Design the removable upper cover of a prosthetic forearm. It hides a computer and carries no arm load. Datum: elbow axis, x toward the hand, z up from the forearm's axis.

- Outside it continues the forearm's surface: 72 mm wide with its top at z 34.5 at x 57, 67 mm and z 32 at x 150, and 53 mm and z 27 at x 202.
- It meets the lower shell's rim, 2.4 mm thick, at z 15 up to x 176, and beyond that the wrist cuff, along z 15 and at x 201.
- Two M3 screws come up from below at x 153, y ±13, from posts that end at z 6.
- The computer's sockets reach z 23.4 at 25.6 mm from the middle, near x 58 to 75.
- At full bend a collar 57 mm across stands over the elbow. Its axis passes through the elbow axis and leans 35° from vertical toward the hand. Keep 3 mm away.
- The cover comes off often. Two are made a year.

A curved shell made twice a year suits nylon powder printing, which gives an even face and needs no mould. The wall is 2.4 mm, the same as the shell it meets, so the seam lies flush and the computer's sockets stay clear.

Only two screws hold it, so the edges must locate themselves. At the wrist end a tongue 3 mm long slides under the cuff. Along each side a lip 1.4 mm thick reaches 3 mm down inside the shell's rim, from x 65 to 118, and limits how far the long edges can spread.

Two 9 mm posts hang down to z 6 to meet the screws. Each has a 4 mm hole, 6 mm deep, for a melted-in M3 insert, since threads cut in nylon would wear with frequent opening.

The elbow end is scooped by a 63 mm cylinder on the collar's leaning axis. That leaves 3 mm all round the 57 mm collar at full bend, and the cover keeps its length at the sides.

The part in CadQuery (millimetres):

```python
"""Top cover."""

import math
import cadquery as cq

ELBOW_RANGE = 125
HOUSING_TOP = 45.5
BASE_T = 3
FRICTION_T = 0.5
TOP_D = 57
TOP_T = 3
BASE_TOP = HOUSING_TOP + BASE_T
TOP_FACE = BASE_TOP + FRICTION_T + TOP_T
FOREARM = [(15, -35.5, 35.5, -30, 34, (3, 2.7), 0), (57, -36, 36, -30, 34.5, (3, 2.7), 0), (125, -35.5, 35.5, -29, 34.5, (3, 2.6), 0), (150, -33.5, 33.5, -27, 32, (2.7, 2.3), 0),
           (176, -29.5, 29.5, -26, 29, (2.3, 2.1), 0), (202, -26.5, 26.5, -26, 27, (2, 2), 0), (222, -26, 26, -26, 26, (2, 2), 0), (242, -26, 26, -26, 26, (2, 2), 0)]
WALL, SEAM_Z, SEAM_GAP, LIP_T, LIP_L, LIP_X, LIP_Y = 2.4, 15, 0.2, 1.4, 3, (65, 118), 31.7
COVER_START = 57.5
COVER_END = 201
COLLAR_ROOM = TOP_D + 6  # at full bend the cover's rear edge stays outside this, round the collar over the elbow
POSTS = [(153, -13), (153, 13)]
POST_D = 9
POST_TOP = 6


def block(xs, ys, zs):
    return cq.Workplane("XY", origin=(xs[0], ys[0], zs[0])).box(xs[1] - xs[0], ys[1] - ys[0], zs[1] - zs[0], centered=False)


def section(x, y0, y1, z0, z1, n, mid):
    """The outline across x: y0 to y1 wide at height mid, z0 to z1 high; n, above and below, is 2 for an ellipse and more for a fuller one."""
    y, half, edges = (y0 + y1) / 2, (y1 - y0) / 2, []
    for high, power in zip((z1 - mid, z0 - mid), n):
        turns = [k * math.pi / 200 for k in range(201)]
        fine = [(y + half * math.copysign(abs(math.cos(t)) ** (2 / power), math.cos(t)), mid + high * abs(math.sin(t)) ** (2 / power) * (0 < k < 200)) for k, t in enumerate(turns)]
        run = [0]
        for a, b in zip(fine, fine[1:]):
            run.append(run[-1] + math.dist(a, b))
        points = [fine[0]]
        for k in range(1, 12):
            s = run[-1] * k / 12
            i = sum(r <= s for r in run) - 1
            t = (s - run[i]) / (run[i + 1] - run[i])
            points.append([a + (b - a) * t for a, b in zip(fine[i], fine[i + 1])])
        points.append(fine[-1])
        ways = [cq.Vector(0, 0, way * high).normalized() * (run[-1] / 12) for way in (1, -1)]
        edges.append(cq.Edge.makeSpline([cq.Vector(x, *p) for p in points], tangents=ways, parameters=list(range(13)), scale=False))
    return cq.Wire.assembleEdges(edges)


def trends(rows, steps):
    """How fast each size changes at each row, so that curves through the rows never overshoot them."""
    rates = [[(v - u) / h for u, v in zip(a, b)] for a, b, h in zip(rows, rows[1:], steps)]
    return [rates[0], *([2 * p * q / (p + q) if p * q > 0 else 0 for p, q in zip(a, b)] for a, b in zip(rates, rates[1:])), rates[-1]]


def even(rows, count):
    """Rows at even steps, on curves through the given ones."""
    steps = [math.hypot(b[0] - a[0], max(abs(v - u) for u, v in zip(a[1:5], b[1:5]))) for a, b in zip(rows, rows[1:])]
    slopes, out = trends(rows, steps), []
    for i in range(count):
        s, k = i * sum(steps) / (count - 1), 0
        while k < len(steps) - 1 and s > steps[k]:
            s, k = s - steps[k], k + 1
        t, h = s / steps[k], steps[k]
        out.append([(1 + 2 * t) * (1 - t) ** 2 * a + t * (1 - t) ** 2 * h * p + t * t * (3 - 2 * t) * b + t * t * (t - 1) * h * q for a, b, p, q in zip(rows[k], rows[k + 1], slopes[k], slopes[k + 1])])
    return out


def inset(row, wall):
    return (row[0], row[1] + wall, row[2] - wall, row[3] + wall, row[4] - wall)


def forearm_body(wall=0.0):
    """The forearm's outer body, or what lies a wall's thickness inside it."""
    rows = even([(*inset(r, wall), *r[5], r[6]) for r in FOREARM], 16)
    return cq.Workplane(obj=cq.Solid.makeLoft([section(*r[:5], r[5:7], r[7]) for r in rows]))


end = COVER_END - SEAM_GAP
cover = (
    forearm_body()
    .cut(forearm_body(WALL).cut(block((end - LIP_L, end + 1), (-14, 14), (0, 40))))
    .intersect(block((COVER_START, end), (-50, 50), (SEAM_Z, 40)))
    .union(forearm_body(WALL + 0.25).intersect(block((end, end + LIP_L), (-14, 14), (SEAM_Z + 1, 40))))  # the tongue under the cuff
    .cut(forearm_body(WALL + LIP_T))
)
collar = cq.Workplane("XY").circle(COLLAR_ROOM / 2).extrude(2 * TOP_FACE)
cover = cover.cut(collar.rotate((0, 0, 0), (0, 1, 0), ELBOW_RANGE - 90))

mid_wall = forearm_body(WALL / 2)
for s in (-1, 1):  # lips inside the lower shell's rim
    lip = (
        cq.Workplane("YZ", origin=(LIP_X[0], 0, 0))
        .polyline([(s * y, z) for y, z in ((LIP_Y - LIP_T, 40), (LIP_Y - LIP_T, SEAM_Z - LIP_L), (LIP_Y, SEAM_Z - LIP_L), (LIP_Y, SEAM_Z + 0.2), (40, SEAM_Z + 0.2), (40, 40))])
        .close()
        .extrude(LIP_X[1] - LIP_X[0])
    )
    cover = cover.union(lip.intersect(mid_wall))

for x, y in POSTS:
    foot = cq.Workplane("XY", origin=(x, y, POST_TOP))
    cover = cover.union(foot.circle(POST_D / 2).extrude(40).intersect(mid_wall))
    cover = cover.cut(cq.Workplane("XY", origin=(x, y, POST_TOP)).circle(2).extrude(6))

result = cover
```
